The hatch covers the battery of an outdoor robot and continues the shape of its moulded ASA top cover. All sizes are from the hinge axis, x forward and z up.

The opening runs from x = 9.5 to -113.6 and is 295.2 mm wide. Along its sides and rear a ledge, 3 mm under the cover's skin, carries the shut hatch. The cover's skin lies 5.7 mm above the axis, is nearly flat to x = -63, then falls at about 30 degrees. Two 3 mm pins in the opening's sides form the hinge. The hatch must swing up 118 degrees so that the pack lifts straight out. At the rear a fixed lip, 14 mm wide, points forward with its nose at x = -95, z = -34.4.

One wet hand must open it with 10 to 20 N, and it must stay shut on a slope. The pack's flat lid is at z = -14.2. On it stand a gauge, up to z = -1.7, and a carrying handle, which has to be folded forward before the hatch can shut. Rain must not fall straight onto the pack. Yearly need: 1,000.

It has to match the cover's faceted skin in shape and colour, so it is moulded in the same sort of plastic, ASA, 3 mm thick. It is 120.5 x 294 mm. The seam is 0.8 mm at the rear and up to 1.5 mm at the sides, as both edges have draft, and 2.4 mm at the front, where the hatch's edge swings down past the cover.

For the hand there is a well 94 mm wide with a tab over it and about 12 mm of finger room. The well's floor is closed, 2.5 mm thick, and drains to the rear, so rain doesn't reach the pack that way. Its underside stays about 1 mm above the pack's lid.

A tongue, 8 mm wide, hangs from the rear and hooks under the fixed lip by 0.8 mm. It bends and lets go when the tab is pulled, and needs no spring or extra piece; the opening force is to be tested. Two lugs inside the sides take the pins in drilled holes of 3.3 mm. The top has a shallow recess for a label.

The part in build123d (millimetres):

```python
"""Hatch. The origin is the robot's, not the hinge axis, which lies here at x = -204.5, z = 170.7."""

import math
from functools import cache
from typing import NamedTuple
from build123d import *

SIDES = (1, -1)  # left, right
WALL = 3
DRAFT = 1
COVER_TILT = 1
COVER_LEVELS = [
    (122, [(138.5, 129, 0), (141.5, 263, 24), (-40, 271, 1500), (-323, 250, 84)]),
    (146, [(138, 129, 0), (141, 262, 24), (-40, 270, 1500), (-322, 249, 84)]),
    (148.5, [(137.8, 129, 0), (139, 259, 23), (-40, 267, 1500), (-319, 246, 82)]),
    (170, [(137.4, 129, 0), (129, 202, 20), (-40, 207, 1500), (-285, 195, 48)]),
    (180, [(119, 129, 0), (114, 166, 14), (-40, 169, 1500), (-268, 163, 20)]),
]
COVER_TOP = COVER_LEVELS[-1][0]
HATCH_FRONT, HATCH_REAR, HATCH_HALF, HATCH_SILL = -197, -317.5, 147, 140.5
HATCH_AXIS = (HATCH_FRONT - 7.5, 170.7)
HATCH_LUG = 4
HATCH_PIN = 3
LABEL_X, LABEL_L, LABEL_W = -236, 143, 44
FINGER_X, FINGER_HALF, FINGER_FLOOR, FINGER_WALL = -273, 47, 165, 2.5
TAB_X, TAB_HALF, TAB_TOP = -288, 19, 174.8
TONGUE = [(-300.45, 154), (-300.25, 138.3), (-299.3, 138), (-299.3, 136.3), (-300.25, 134.3), (-300.25, 134.1), (-298.25, 132.3), (-297.85, 132.3), (-297.65, 154)]  # the hatch's catch, which overlaps its keeper by 0.8
TONGUE_HALF = 4
PITCH = {3: 0.5, 4: 0.7, 5: 0.8, 6: 1, 12: 1.75}


def both(half):
    """A whole outline from its left half, which is listed from front to rear."""
    return half + [(x, -y, r) for x, y, r in reversed(half) if y]


def oblong(u0, u1, v0, v1, r=0):
    return [(u0, v0, r), (u1, v0, r), (u1, v1, r), (u0, v1, r)]


def corners(points):
    """Each corner of an outline: its place, its radius, and the directions in and out."""
    spots = [Vector(p[0], p[1]) for p in points]
    for k, p in enumerate(points):
        yield spots[k], p[2] if len(p) > 2 else 0, (spots[k] - spots[k - 1]).normalized(), (spots[(k + 1) % len(spots)] - spots[k]).normalized()


def inset(points, by):
    """An anticlockwise outline, moved inward."""
    moved = []
    for p, r, a, b in corners(points):
        q = p + Vector(-a.Y - b.Y, a.X + b.X) * (by / (1 + a.dot(b)))
        moved.append((q.X, q.Y, r and max(r - math.copysign(1, a.cross(b).Z) * by, 0.5)))
    return moved


def outline(points):
    """The closed wire through the corners, rounded by their radii."""
    bends = []
    for p, r, a, b in corners(points):
        half = math.acos(max(-1, min(1, a.dot(b)))) / 2
        reach = r * math.tan(half)
        bends.append((p - a * reach, p + (b - a).normalized() * (r / math.cos(half) - r), p + b * reach) if r else (p, p, p))
    edges = []
    for (start, middle, end), following in zip(bends, bends[1:] + bends[:1]):
        if start != end:
            edges.append(Edge.make_three_point_arc(start, middle, end))
        edges.append(Edge.make_line(end, following[0]))
    return Wire(edges)


def level(z):
    return Plane.XY.offset(z)


def across(y):
    """Outlines on this plane are (x, z)."""
    return Plane.XZ.offset(-y)


def lofted(*sections, ruled=True):
    """A solid through sections, each a plane and an outline."""
    return Solid.make_loft([outline(points).moved(plane.location) for plane, points in sections], ruled)


def prism(points, start, end, draft=0):
    """An outline drawn from one plane to a parallel one; with draft it narrows on the way."""
    way = end.origin - start.origin
    if draft:
        return lofted((start, points), (end, inset(points, way.length * math.tan(math.radians(draft)))))
    return Solid.extrude(Face(start * outline(points)), way)


def block(x0, x1, y0, y1, z0, z1):
    return Solid.make_box(x1 - x0, y1 - y0, z1 - z0, Plane(origin=(x0, y0, z0)))


def turned(profile):
    """The solid of a half section (radius, z) about z."""
    return Solid.revolve(Face(Plane.XZ * outline(profile)), 360, Axis.Z)


def aim(at, way, x=None):
    """The place of a piece whose own z points this way."""
    x = x or ((1, 0, 0) if abs(way[0]) < 0.5 else (0, 1, 0))
    return Plane(origin=at, x_dir=x, z_dir=way).location


class Hole(NamedTuple):
    """A drilled hole. kind: "plain", "flat" (bottom), "reamed", "thread" (through) or "blind" (a thread to this depth)."""

    d: float
    at: tuple
    way: tuple
    depth: float
    kind: str = "plain"
    pitch: float = 0

    def solid(self):
        r, core = self.d / 2, (self.d - (self.pitch or PITCH.get(self.d, 0))) / 2
        deep = self.depth + 6 * (r - core)
        section = [(r, self.depth), (core, self.depth), (core, deep), (0, deep + 0.6 * core)] if self.kind == "blind" else [(r, self.depth), (0, self.depth)]
        return aim(self.at, self.way) * turned([(0, 0), (r, 0), *section])


def drilled(holes):
    return [hole.solid() for hole in holes]


def cover_level(z):
    return Plane(origin=(0, 0, z), x_dir=(1, 0, math.tan(math.radians(COVER_TILT))), z_dir=(-math.tan(math.radians(COVER_TILT)), 0, 1))


@cache
def cover_form(wall=0):
    """The faceted dome of the top cover, or the room this far under its skin."""
    sections = [(cover_level(z - 0.65 * wall), inset(both(half), wall)) for z, half in COVER_LEVELS[:-1]]
    return lofted(*sections, (cover_level(COVER_TOP - wall), inset(both(COVER_LEVELS[-1][1]), wall / 4)))


def hatch_plan(grow=0):
    return inset(oblong(HATCH_REAR, HATCH_FRONT, -HATCH_HALF, HATCH_HALF, 3), -grow)


def hinge_lug(y0, y1):
    x, z = HATCH_AXIS
    return prism(oblong(x - HATCH_LUG, x + HATCH_LUG, y0, y1, 1), level(z - HATCH_LUG), level(z + 5), -DRAFT)


def tapered(section, half, start, end):
    """An outline (x, z) drawn to both sides, with draft from one height toward another."""
    return prism(section, across(-2 * half), across(2 * half)) & prism(oblong(-330, -280, -half, half), level(start), level(end), DRAFT * 0.6)


def finger_well(wall=0):
    """Its floor is closed, and drains aft."""
    return prism(oblong(-325, FINGER_X + wall, -FINGER_HALF - wall, FINGER_HALF + wall, 3 + wall), cover_level(FINGER_FLOOR - wall), cover_level(195), -8)


def finger_room(rear=TAB_X - 2.5):
    """Under the tab; it widens aft."""
    floor, roof = cover_level(FINGER_FLOOR), Plane(origin=(FINGER_X, 0, TAB_TOP - FINGER_WALL), x_dir=(1, 0, -0.02), z_dir=(0.02, 0, 1))
    return block(rear, FINGER_X - 1, -TAB_HALF - 5, TAB_HALF + 5, 150, 190).split(floor, Keep.TOP).split(roof, Keep.BOTTOM)


def hatch_tab(grow=0):
    return inset([(TAB_X, -TAB_HALF + 3, 3), (FINGER_X + 5, -TAB_HALF - 3, 0), (FINGER_X + 5, TAB_HALF + 3, 0), (TAB_X, TAB_HALF - 3, 3)], -grow)


@cache
def hatch_skin():
    with BuildPart() as skin:
        add(cover_form())
        add(finger_well(), mode=Mode.SUBTRACT)
        add(prism(hatch_tab(1), level(150), level(TAB_TOP), 2))
        add(prism(hatch_plan(), level(130), level(190), DRAFT / 2), mode=Mode.INTERSECT)
        add(prism(oblong(LABEL_X - LABEL_W / 2, LABEL_X + LABEL_W / 2, -LABEL_L / 2, LABEL_L / 2, 3), cover_level(COVER_TOP - 0.6), cover_level(190)), mode=Mode.SUBTRACT)
    return skin.part


def hatch_blank():
    lugs = [hinge_lug(*sorted((side * (HATCH_HALF - 5.5), side * (HATCH_HALF - 1)))) for side in SIDES]
    with BuildPart() as hatch:
        add(hatch_skin())
        add(cover_form(WALL).cut(finger_well(FINGER_WALL), *lugs), mode=Mode.SUBTRACT)
        add(finger_room(), mode=Mode.SUBTRACT)
        split(bisect_by=level(HATCH_SILL), keep=Keep.TOP)
        add(tapered(TONGUE, TONGUE_HALF, 155, 132))
    return hatch.part


HATCH_PIN_HOLES = [Hole(HATCH_PIN + 0.3, (HATCH_AXIS[0], side * HATCH_HALF, HATCH_AXIS[1]), (0, -side, 0), 7) for side in SIDES]

with BuildPart() as hatch:
    add(hatch_blank())
    add(drilled(HATCH_PIN_HOLES), mode=Mode.SUBTRACT)

result = hatch.part
```
